Upper skin for the left outer wing of an 11.6 kg drone. Datum: x forward, y outboard from the aircraft's centreline, z up from the plane where upper and lower skins meet.

- Shape: lines supplied. Leading edge x 74 to −220, trailing edge −267 to −411, crest z 28 to 15, from the joint face at y 432 to the winglet at y 990.
- Inside: bonded to ribs at y 508, 628, 812 and 937 and to a spar from (−116, 479) to (−305, 969); also to a rear spar 13 mm ahead of the hinge line, to the root rib, which reaches from the joint to y 478 and holds the latches, to strips 9 mm wide behind the leading edge, and to the winglet's spigot from y 972. A carbon tube from the joint to y 632 takes over the bending inboard.
- Control surface: from y 510 to 935, hinged on a line through (−222, 510) that runs aft at 17.5 degrees; it swings 25 degrees each way.
- Two latches, 23 wide, lie flush at x −39 and −165 and reach 42 mm outboard of the joint.
- Load: 93 N of lift on the whole panel at 4 g.

It lives in sun and rain. 60 a year.

This is a shallow shell, at most 28 mm deep, that opens one way. Sheet can be formed over a single open tool and lifted straight off, which suits 60 a year far better than a closed mould.

ASA stands the sun. The wall is 0.75 mm; the ribs and spars divide the skin into fields and hold it in shape. Over about 0.126 m² it weighs roughly 100 g, and every further 0.1 mm would add 13 g.

The upper and lower skins carry the bending; the spar, a thin web slotted half through at each rib, could not do it alone. At the carbon tube's end, 54 N of lift at 167 mm make 9.0 N·m, which puts about 2.2 MPa into this skin. So thin a skin may wrinkle before that. A strip 13 mm wide along the spar, 35 mm above the lower skin, would then still take the whole 9000 / 35 = 257 N at 26 MPa, against about 40 for ASA.

After forming, the outline is routed. The skin ends 3.4 mm ahead of the hinge line, so the control surface's round nose can turn, and 1.5 mm clear of its ends. Two notches give 0.6 mm round the latches. The skin stops 0.25 mm short of the joint and the winglet, and 0.09 mm above the meeting plane, which leaves half the glue line. At the trailing edge the outside is only 0.6 mm above that plane, so the last 2 mm of the wall are rubbed down inside, on a flat plate, to 0.5 mm at the edge.

CAD program (FreeCAD, mm):

```python
"""Left panel top."""

import math

import FreeCAD as App
import Part
from FreeCAD import Vector

INCIDENCE = 6  # degrees; the finished part is turned so far nose up about the y axis, from the brief's datum
TAIL_X = -372
SLICE_IN, SLICE_OUT, TIP_Y = 360, 432, 990  # the two module joints and the winglet's root
HULL = (  # x, half width, height
    (-430, 0, 0), (TAIL_X, 36, 31), (-280, 59, 46), (-180, 77, 64), (0, 96, 94), (130, 113, 108),
    (220, 124, 105), (300, 114, 87), (380, 86, 64), (425, 55, 45), (452, 0, 0))
WING = (  # y, leading edge, trailing edge, height
    (0, 310, -330, 64), (80, 298, -290, 64), (120, 263, -266, 60), (160, 225, -250, 47), (200, 198, -245, 39), (250, 170, -247, 34),
    (SLICE_IN, 112, -257, 30), (SLICE_OUT, 74, -267, 28), (480, 49, -278, 27), (740, -88, -346, 21), (1000, -225, -414, 15))
BLEND = ((-400, 1), (-350, 1), (-270, 1300), (0, 2200), (250, 3600), (460, 3600))  # x, size of the fillet between hull and wing
TRAILING = 0.6  # half the trailing edge's thickness
PANEL_STATIONS = (420, 450, 485, 525, 575, 635, 705, 780, 855, 930, 1000)
DRAW, FLARE = 150, ((2, 3), (0.6, 2), (0.1, 1))  # more than the deepest skin; the forming tools' flare, ahead and past the rim
PANEL_SKIN = 0.75
SEAM = 0.09  # half the bond line between upper and lower skin
SET_BACK = 0.25  # skins end this far short of a joint face
LATCH_X = (-39, -165)
LATCH_TAIL = 42
LATCH_NOSE = 16
LATCH_W = 23
LATCH_END_W = 17
ELEVON_FROM = 510
ELEVON_TO = 935
ELEVON_GAP = 1.5
HINGE_X = -222
HINGE_SWEEP = 17.5
SHROUD = 3.4  # skins end so far ahead of the hinge


def tangents(rows):
    rates = [[(v - u) / (b[0] - a[0]) for u, v in zip(a, b)] for a, b in zip(rows, rows[1:])]
    between = [[2 * p * q / (p + q) if p * q > 0 else 0 for p, q in zip(a, b)] for a, b in zip(rates, rates[1:])]
    return [r[0] for r in rows], [rates[0], *between, rates[-1]]


def faired(rows, x):
    """The row at x, on fair curves that pass through the given rows and never overshoot them."""
    places, slopes = tangents(rows)
    k = min(max(sum(place <= x for place in places) - 1, 0), len(rows) - 2)
    step = places[k + 1] - places[k]
    t = min(max((x - places[k]) / step, 0), 1)
    return [(1 + 2 * t) * (1 - t) ** 2 * a + t * (1 - t) ** 2 * step * p + t * t * (3 - 2 * t) * b + t * t * (t - 1) * step * q
            for a, b, p, q in zip(rows[k], rows[k + 1], slopes[k], slopes[k + 1])][1:]


def thickness(f):
    """The aerofoil's upper side at the share f of its chord; 1 at its crest."""
    return 3 * math.sqrt(f) * (1 - f) * (1 - 0.4 * f)


HULL_SQUARED = tuple((x, h * h, h / w if w else 0.85) for x, w, h in HULL)  # squares close both ends round


def crown(x, y):
    """Square of the back's height: an elliptical hull, filleted into the wing. Negative outside the plan."""
    square, ratio = faired(HULL_SQUARED, x)
    hull = square - (ratio * y) ** 2 - 70 * max(x - HULL[-1][0], HULL[0][0] - x, 0)
    lead, trail, top = faired(WING, abs(y))
    f = (lead - x) / (lead - trail)
    wing = top ** 2 * (9 * f if f < 0 else 3 * (1 - f) if f > 1 else thickness(f) ** 2)
    (fillet_size,) = faired(BLEND, x)
    return max(hull, wing) + max(fillet_size - abs(hull - wing), 0) ** 3 / (6 * fillet_size ** 2)


def plan_edge(y, way):
    """x of the leading (way 1) or trailing (way -1) edge."""
    inside = sum(faired(WING, abs(y))[:2]) / 2
    outside = inside + way * 500
    for _ in range(36):
        middle = (inside + outside) / 2
        inside, outside = (middle, outside) if crown(middle, y) > 0 else (inside, middle)
    return inside


# trailing and leading edge at each station and 1 mm to either side of it
PLAN = {y + a: (plan_edge(y + a, -1), plan_edge(y + a, 1)) for y in PANEL_STATIONS for a in (-1, 0, 1)}


def height(x, y):
    """z of the upper surface."""
    lead, trail, _ = faired(WING, abs(y))
    f = min(max((lead - x) / (lead - trail), 0), 1)
    return math.sqrt(max(crown(x, y), 0)) + TRAILING * f * f


def skin_point(u, y):
    trail, lead = PLAN[y]
    x = trail + (lead - trail) * (1 + math.cos(math.pi * u)) / 2
    return Vector(x, y, height(x, y))


def station(y, count):
    """Points and outward normals of the skin from leading to trailing edge, with a flare past the chord plane at the nose."""
    row = []
    for u in (0, 0.2 / count, 0.5 / count, *(k / count for k in range(1, count + 1))):
        reach = 0.002 + 0.025 * u
        along = skin_point(u, y + 1) - skin_point(u, y - 1)
        back = skin_point(min(u + reach, 1), y) - skin_point(max(u - reach, 0), y)
        row.append((skin_point(u, y), along.cross(back).normalize()))
    nose, outward = row[0]
    return [*((nose + Vector(ahead, 0, -past), outward) for ahead, past in FLARE), *row]


def airframe(rows, depth=0.0):
    """All that lies under the skin, or depth under it: a surface through the stations, drawn on past the chord plane."""
    net = [[point - normal * depth for point, normal in row] for row in rows]
    if depth:
        net = [[*row, row[-1] + (row[-1] - row[-2])] for row in net]
    surface = Part.BSplineSurface()
    surface.interpolate([list(points) for points in zip(*net)])
    return surface.toShape().extrude(Vector(0, 0, -DRAW))


def rounded_prism(face, radius):
    """A face at z = -DRAW, drawn up to DRAW, with its corners rounded."""
    solid = face.extrude(Vector(0, 0, 2 * DRAW))
    return solid.makeFillet(radius, [e for e in solid.Edges if e.BoundBox.ZLength > DRAW])


def hinge_station(y, ahead=0.0):
    """How far along the hinge a line that lies ahead of it reaches the span y."""
    return (y - ELEVON_FROM - ahead * math.sin(math.radians(HINGE_SWEEP))) / math.cos(math.radians(HINGE_SWEEP))


HINGE = App.Placement(Vector(HINGE_X, ELEVON_FROM, 0), App.Rotation(Vector(0, 0, 1), HINGE_SWEEP))


def latch_well(by=0.0):
    """The barrel-shaped well of a latch, grown by so much; x = 0 is the joint."""
    middle, half = (LATCH_NOSE - LATCH_TAIL) / 2, (LATCH_NOSE + LATCH_TAIL) / 2
    bulge = (LATCH_W - LATCH_END_W) / 2
    radius = (half ** 2 + bulge ** 2) / (2 * bulge)
    end = LATCH_W / 2 - radius + math.sqrt((radius + by) ** 2 - (half + by) ** 2)
    side = LATCH_W / 2 + by
    tail, nose = -LATCH_TAIL - by, LATCH_NOSE + by
    a, b = Vector(tail, end, -DRAW), Vector(nose, end, -DRAW)
    c, d = Vector(nose, -end, -DRAW), Vector(tail, -end, -DRAW)
    outline = Part.Wire([
        Part.Arc(a, Vector(middle, side, -DRAW), b).toShape(),
        Part.LineSegment(b, c).toShape(),
        Part.Arc(c, Vector(middle, -side, -DRAW), d).toShape(),
        Part.LineSegment(d, a).toShape()])
    return rounded_prism(Part.Face(outline), 3 + by)


def latch_notches(y):
    well = latch_well(0.6)
    turn = App.Rotation(Vector(0, 0, 1), -90)
    return [well.transformed(App.Placement(Vector(x, y, 0), turn).toMatrix()) for x in LATCH_X]


def elevon_bay():
    ends = [(HINGE.multVec(Vector(SHROUD, hinge_station(y, SHROUD), 0)).x, y)
            for y in (ELEVON_FROM - ELEVON_GAP, ELEVON_TO + ELEVON_GAP)]
    corners = [Vector(x, y, -DRAW) for x, y in [*ends, *((x - 90, y) for x, y in ends[::-1])]]
    return rounded_prism(Part.Face(Part.makePolygon([*corners, corners[0]])), 2.2)


def panel_skin():
    """Drawn at its incidence, as it lies on the forming tool."""
    rows = [station(y, 24) for y in PANEL_STATIONS]
    root, tip = SLICE_OUT + SET_BACK, TIP_Y - SET_BACK
    formed = airframe(rows).common(Part.makeBox(700, tip - root, DRAW - SEAM, Vector(-500, root, SEAM)))
    formed = formed.cut(airframe(rows, PANEL_SKIN))
    for opening in (elevon_bay(), *latch_notches(SLICE_OUT)):
        formed = formed.cut(opening)
    return formed.rotated(Vector(0, 0, 0), Vector(0, 1, 0), -INCIDENCE)


result = panel_skin()
Part.show(result)
```
